The forearm of a welding robot joins the roll joint to a wrist that bends between two tines.

Datum: bend axis at x = z = 0; x forward, y left.
- Rear adapter: face at x = −803, 156 across; spigot 99.9 × 4; ten M5 threads on a 144 circle, first at 18°; 6 mm pin at y = 60.
- Fixed housing round the adapter: 168 across, front at x = −804, with a zero notch at its left (+y).
- Wrist: 102 wide, then 104 across; with its tool, 100 across to 195 mm out, it swings ±135°. Its left cheek has a 4 mm hole for the zero pin at x = 46.5, z = 16.9.
- Two reducers: faces at y = ±62, 72.5 noses 8 long, eight M3 screws on 79.
- Two motors, 40 square and 108 long, lie across at z = 42: x = −292 (right), −345 (left). Their plates take M4 screws at ±29, ±13.
- Belts join motors and reducers outside y = ±62, under removable covers from y = ±80, each held by seven M3 screws.
- A 20 mm lead coils inside, 76 across.
- Root load: 800 N m bending, 90 N m twist.
- Low mass; 400 a year.

Tube, motor room and fork change shape all the way along, so I cast them as one piece in A356. Sand moulds suit 400 a year, and one core forms the hollow.

Behind the motors the tube narrows to 108 mm outside and 96 inside, which leaves the coiled lead free. With the full 800 N m there, stress is 800,000 / 46,500 = 17 MPa. The casting then swells to house the motors crosswise.

The tines stand 108 mm apart, 2 mm clear of the wrist's widest part on each side. The gap runs back to x = −250, beyond the folded tool. Each tine has a belt pocket 18 mm deep, from the cover's seam to the reducer's face. Both reducer seats are bored in one pass, so that they share an axis.

The root flares to meet the adapter, with a 100 H7 seat and a 14 mm flange. Ten milled pockets let the screws in from outside, so the forearm comes off without opening the wrist.

The part in CadQuery (millimetres):

```python
"""Forearm."""

import math
import cadquery as cq

POINT = math.tan(math.radians(20))  # a 140 degree drill point


def polar(r, angle):
    return r * math.cos(math.radians(angle)), r * math.sin(math.radians(angle))


def oblong(u0, u1, v0, v1, r=0):
    return [(u0, v0, r), (u1, v0, r), (u1, v1, r), (u0, v1, r)]


def rounded(workplane, points):
    """A closed outline through corners (u, v, radius)."""
    for k, (u, v, r) in enumerate(points):
        here = cq.Vector(u, v)
        back, ahead = ((cq.Vector(*q[:2]) - here).normalized() for q in (points[k - 1], points[(k + 1) % len(points)]))
        half = back.getAngle(ahead) / 2
        start, end = here + back * (r / math.tan(half)), here + ahead * (r / math.tan(half))
        workplane = workplane.lineTo(start.x, start.y) if k else workplane.moveTo(start.x, start.y)
        if r:
            mid = here + (back + ahead).normalized() * (r / math.sin(half) - r)
            workplane = workplane.threePointArc((mid.x, mid.y), (end.x, end.y))
    return workplane.close()


def wedge(h0, h1, u0, u1, v0, v1, r, draft):
    """A cast pad or pocket: its outline at h0, narrowing toward h1 by the draft."""
    inset = abs(h1 - h0) * math.tan(math.radians(draft))
    base = rounded(cq.Workplane("XY", origin=(0, 0, h0)), oblong(u0, u1, v0, v1, r)).val()
    top = rounded(cq.Workplane("XY", origin=(0, 0, h1)), oblong(u0 + inset, u1 - inset, v0 + inset, v1 - inset, r)).val()
    return cq.Workplane(obj=cq.Solid.makeLoft([base, top], True))


def parted(u0, u1, v0, v1, r=0, reach=110):
    """Sand that opens upward and downward from the parting at z = 0."""
    return wedge(0, reach, u0, u1, v0, v1, r, -1.2).union(wedge(0, -reach, u0, u1, v0, v1, r, -1.2))


def blind_hole(d, depth, core, deep):
    """A tapped or reamed hole along +Z from the origin, with the drill that goes ahead of it."""
    return (
        cq.Workplane("XZ")
        .polyline([(0, 0), (d / 2, 0), (d / 2, depth), (core / 2, depth), (core / 2, deep), (0, deep + core / 2 * POINT)])
        .close()
        .revolve(360, (0, 0, 0), (0, 1, 0))
    )


def section(x, half, low, high, above, below, slope):
    """The outline across X at x: half wide each way, low to high. above, below: 2 an ellipse, 6 nearly square. Both halves lean in from z = 0 by slope, the draft."""
    edges = []
    for rise, power in ((high, above), (low, below)):
        lean = min(slope * abs(rise), 0.6 * half)
        fine = []
        for k in range(401):
            t = k * math.pi / 400
            up = abs(math.sin(t)) ** (2 / power) if 0 < k < 400 else 0
            fine.append(((half - lean * up) * math.copysign(abs(math.cos(t)) ** (2 / power), math.cos(t)), rise * up))
        run = [0]
        for a, b in zip(fine, fine[1:]):
            run.append(run[-1] + math.dist(a, b))
        points, i = [fine[0]], 0
        for k in range(1, 14):
            s = run[-1] * k / 14
            while run[i + 1] <= s:
                i += 1
            f = (s - run[i]) / (run[i + 1] - run[i])
            points.append([a + (b - a) * f for a, b in zip(fine[i], fine[i + 1])])
        points.append(fine[-1])
        ways = [cq.Vector(0, -lean, way * rise).normalized() * (run[-1] / 14) for way in (1, -1)]
        edges.append(cq.Edge.makeSpline([cq.Vector(x, *p) for p in points], tangents=ways, parameters=list(range(15)), scale=False))
    return cq.Wire.assembleEdges(edges)


def hub(row, depth):
    """Rows that close an end as a round hub about Y, whose axis lies in the given row."""
    x, half, low, high, above, below = row
    out = []
    for f in (0.99, 0.97, 0.93, 0.87, 0.8, 0.7, 0.6, 0.5, 0.4, 0.3, 0.2, 0.12):
        off = math.sqrt(1 - f * f)
        fy = (1 - off ** above) ** (1 / above)
        out.append((x + depth * off, half * fy, low * f, high * f, 2 + (above - 2) * f, 2 + (below - 2) * f))
    return out


def even(rows, count):
    """Rows at even steps, on curves that pass through the given ones and never overshoot them."""
    steps = [math.hypot(b[0] - a[0], 2 * max(abs(v - u) for u, v in zip(a[1:4], b[1:4]))) for a, b in zip(rows, rows[1:])]
    rates = [[(v - u) / h for u, v in zip(a, b)] for a, b, h in zip(rows, rows[1:], steps)]
    slopes = [rates[0], *([2 * p * q / (p + q) if p * q > 0 else 0 for p, q in zip(a, b)] for a, b in zip(rates, rates[1:])), rates[-1]]
    out = []
    for i in range(count):
        s, k = i * sum(steps) / (count - 1), 0
        while k < len(steps) - 1 and s > steps[k]:
            s, k = s - steps[k], k + 1
        t, h = s / steps[k], steps[k]
        out.append([
            (1 + 2 * t) * (1 - t) ** 2 * a + t * (1 - t) ** 2 * h * p + t * t * (3 - 2 * t) * b + t * t * (t - 1) * h * q
            for a, b, p, q in zip(rows[k], rows[k + 1], slopes[k], slopes[k + 1])
        ])
    return out


def body(rows, count, draft, end=0):
    """A smooth solid along X through rows (x, half, low, high, n). end: the radius of a hub beyond the last row."""
    laid = [(*r[:4], *(r[4] if isinstance(r[4], tuple) else (r[4], r[4]))) for r in rows]
    if end:
        laid += hub(laid[-1], end)
    slope = math.tan(math.radians(draft))
    return cq.Workplane(obj=cq.Solid.makeLoft([section(*r, slope) for r in even(laid, count)]))


FOREARM_LENGTH = 998  # J3 to the wrist centre
STOCK = 3  # on cast faces that are machined
J5_NOSE, J5_PCD, J5_BOLTS = 72.5, 79, 8  # strain wave reducer size 17, 80:1, 29 N m

BARREL_R = 84
BARREL_FRONT = 194
J4_MARK = (BARREL_R - 3, BARREL_R + 8)
ROOT_X, ROOT_T, ROOT_PILOT = BARREL_FRONT + 1 - FOREARM_LENGTH, 14, 100
ROOT_PCD, ROOT_SLOTS = 144, [18 + 36 * k for k in range(10)]
ROOT_BOLTS = [polar(ROOT_PCD / 2, a) for a in ROOT_SLOTS]
ROOT_DOWEL = (60, 0)
FORK_HALF, TINE_INNER, TINE_FLOOR, TINE_SEAM, TINE_HUB_R = 101, 54, 62, 80, 57
FORK_CROTCH = -250
COVER_BACK = -394
FOREARM_ROWS = [
    (ROOT_X - 2 * STOCK, 84, -84, 84, 2), (-773, 80, -80, 80, 2), (-748, 72, -72, 72, 2), (-723, 62, -62, 62, 2), (-678, 56, -56, 56, 2), (-608, 54, -54, 54, 2), (-538, 56, -57, 56, 2),
    (-468, 62, -64, 61, 2), (-440, 68, -76, 63, (2.2, 2)), (-412, 82, -81, 72, (3.2, 2.2)), (-385, 96, -80, 83, (5, 2.6)), (-356, 100, -66, 84, (6, 3)), (-323, FORK_HALF, -39, 83, (6, 4)),
    (-290, FORK_HALF, -24, 82, (6, 5)), (-235, FORK_HALF, -19, 79, 6), (-150, FORK_HALF, -18, 73, 6), (-95, FORK_HALF, -21, 68, 6), (-64, FORK_HALF, -29, 65, 6), (-40, FORK_HALF, -46, 62, 6),
    (-20, FORK_HALF, -55, 60, 6), (0, FORK_HALF, -TINE_HUB_R, TINE_HUB_R + 1, 6)]
FOREARM_ROOM = [
    (ROOT_X - 45, 46, -46, 46, 2), (-760, 47, -47, 47, 2), (-678, 49, -49, 49, 2), (-608, 48, -48, 48, 2), (-538, 50, -51, 50, 2), (-468, 55, -58, 55, 2), (-440, 60, -69, 56, (2.2, 2)),
    (-412, 66, -74, 64, (3.2, 2.2)), (-398, 63, -74, 70, (4.5, 2.2)), (-385, 54, -73, 74, (6, 2.2)), (-356, 54, -57, 77, (7, 2.4)), (-323, 54, -31, 76, (7, 3)), (-290, 54, -17, 75, (7, 4)), (FORK_CROTCH - 8, 54, -13, 74, (7, 4))]
CABLE_MOUTH = oblong(-32, 32, -64, 18, 28)
TINE_POCKET = [(-385, -51, 8), (-345, -41, 20), (-326, -8, 20), (-194, -7, 300), (-75, -9, 20), (-44, -22, 10), (-22, -44.5, 40), (44.5, -44.5, 40), (44.5, 44.5, 40), (-41, 47, 30), (-176, 60, 30), (-317, 68, 30), (-385, 66, 8)]
TINE_BOLTS = [(-317, 73), (-176, 65.5), (-41, 52.5), (49.3, -4), (-64, -20.5), (-194, -12), (-320, -22)]
PULLEY_TEETH, BELT_PITCH, WRIST_MOTOR_Z = 16, 5, 42  # HTD 5M
BELTS = {-1: 670, 1: 775}  # pitch lengths: J5 in the right tine (-Y), J6 in the left
WRIST_MOTORS = {s: (-math.sqrt(((length - PULLEY_TEETH * BELT_PITCH) / 2) ** 2 - WRIST_MOTOR_Z ** 2), WRIST_MOTOR_Z) for s, length in BELTS.items()}
PLATE_BOLTS = [(u, v) for u in (-29, 29) for v in (-13, 13)]
J5_ZERO = polar(49.5, 20)  # with the left cover off, a 4 mm pin passes through tine and wrist when J5 is at zero

# the casting
forearm = (
    body(FOREARM_ROWS, count=64, draft=1.2, end=TINE_HUB_R)
    .cut(parted(ROOT_X - 30, ROOT_X - 4.5, -100, 100))
    .cut(parted(FORK_CROTCH, 120, -TINE_INNER, TINE_INNER, 14))
    .cut(parted(COVER_BACK + 4, 120, -140, -TINE_SEAM - 4))
    .cut(parted(COVER_BACK + 4, 120, TINE_SEAM + 4, 140))
    .union(wedge(52, 61, -735, -672, -13, 13, 6, 4))  # flats for a level, a name plate and a gauge
    .union(wedge(79, 87, -345, -290, -18, 18, 6, 4))
    .union(wedge(50, 60, -6, 18, 60, 74, 3, 4))
)

# the room inside
cable_mouth = rounded(cq.Workplane("YZ", origin=(-372, 0, 0)), CABLE_MOUTH).extrude(FORK_CROTCH + 40 + 372)
forearm = forearm.cut(body(FOREARM_ROOM, count=30, draft=1).union(cable_mouth))

# one of ten screw pockets
root_slot = (
    cq.Workplane("XY", origin=((ROOT_X + ROOT_T - 722) / 2, 0, ROOT_PCD / 2 - 5))
    .rect(-722 - ROOT_X - ROOT_T, 14)
    .extrude(BARREL_R + 2 - (ROOT_PCD / 2 - 5))
    .edges("|Z")
    .fillet(3)
)
for angle in ROOT_SLOTS:
    forearm = forearm.cut(root_slot.rotate((0, 0, 0), (1, 0, 0), angle - 90))

# root face, seat, holes, dowel and J4 zero notch
root = cq.Workplane("YZ", origin=(ROOT_X, 0, 0))
root_face = cq.Workplane("YZ", origin=(ROOT_X - 2 * STOCK, 0, 0)).circle(BARREL_R + 6).circle(40).extrude(2 * STOCK)
root_seat = (
    cq.Workplane("XY", origin=(ROOT_X, 0, 0))
    .polyline([(0, 0), (0, ROOT_PILOT / 2 + 1), (1, ROOT_PILOT / 2), (6, ROOT_PILOT / 2), (6, 0)])
    .close()
    .revolve(360, (0, 0, 0), (1, 0, 0))
)
root_holes = root.pushPoints(ROOT_BOLTS).circle(5.5 / 2).extrude(ROOT_T)
root_dowel = blind_hole(6, 9, 5.8, 10).rotate((0, 0, 0), (0, 1, 0), 90).translate((ROOT_X, *ROOT_DOWEL))
j4_notch = rounded(cq.Workplane("YZ", origin=(ROOT_X, 0, 0)), oblong(*J4_MARK, -2, 2, 1.99)).extrude(4)
forearm = forearm.cut(root_face).cut(root_seat).cut(root_holes).cut(root_dowel).cut(j4_notch)

# the two tines
for s in (-1, 1):
    motor_x, motor_z = WRIST_MOTORS[s]
    seam = (
        cq.Workplane("XZ", origin=(COVER_BACK, s * TINE_SEAM, -100))
        .rect(80 - COVER_BACK, 204, centered=False)
        .extrude(-s * 20)
    )
    belt_pocket = rounded(cq.Workplane("XZ", origin=(0, s * TINE_SEAM, 0)), TINE_POCKET).extrude(s * (TINE_SEAM - TINE_FLOOR))
    reducer_seat = (
        cq.Workplane("XY")
        .polyline([
            (0, s * TINE_FLOOR),
            (J5_NOSE / 2 + 0.5, s * TINE_FLOOR),
            (J5_NOSE / 2, s * (TINE_FLOOR - 0.5)),
            (J5_NOSE / 2, s * (TINE_INNER - 2)),
            (0, s * (TINE_INNER - 2)),
        ])
        .close()
        .revolve(360, (0, 0, 0), (0, 1, 0))
    )
    reducer_threads = (
        cq.Workplane("XZ", origin=(0, s * TINE_FLOOR, 0))
        .pushPoints([polar(J5_PCD / 2, 360 * k / J5_BOLTS) for k in range(J5_BOLTS)])
        .circle(3 / 2)
        .extrude(s * (TINE_FLOOR - TINE_INNER))
    )
    motor_window = (
        cq.Workplane("XZ", origin=(motor_x, s * TINE_FLOOR, motor_z))
        .rect(47, 43)
        .extrude(s * (TINE_FLOOR - 48))
        .edges("|Y")
        .fillet(5)
    )
    m4 = blind_hole(4, 19, 3.3, 20.4).rotate((0, 0, 0), (1, 0, 0), s * 90).val()
    m3 = blind_hole(3, 8, 2.5, 9).rotate((0, 0, 0), (1, 0, 0), s * 90).val()
    plate_threads = cq.Compound.makeCompound(
        [m4.moved(cq.Location(cq.Vector(motor_x + u, s * TINE_FLOOR, motor_z + v))) for u, v in PLATE_BOLTS]
    )
    cover_threads = cq.Compound.makeCompound(
        [m3.moved(cq.Location(cq.Vector(u, s * TINE_SEAM, v))) for u, v in TINE_BOLTS]
    )
    for tool in (seam, belt_pocket, reducer_seat, motor_window, reducer_threads, plate_threads, cover_threads):
        forearm = forearm.cut(tool)

j5_zero_hole = cq.Workplane("XZ", origin=(0, TINE_SEAM, 0)).moveTo(*J5_ZERO).circle(4 / 2).extrude(TINE_SEAM - TINE_INNER)
forearm = forearm.cut(j5_zero_hole)

result = forearm
```
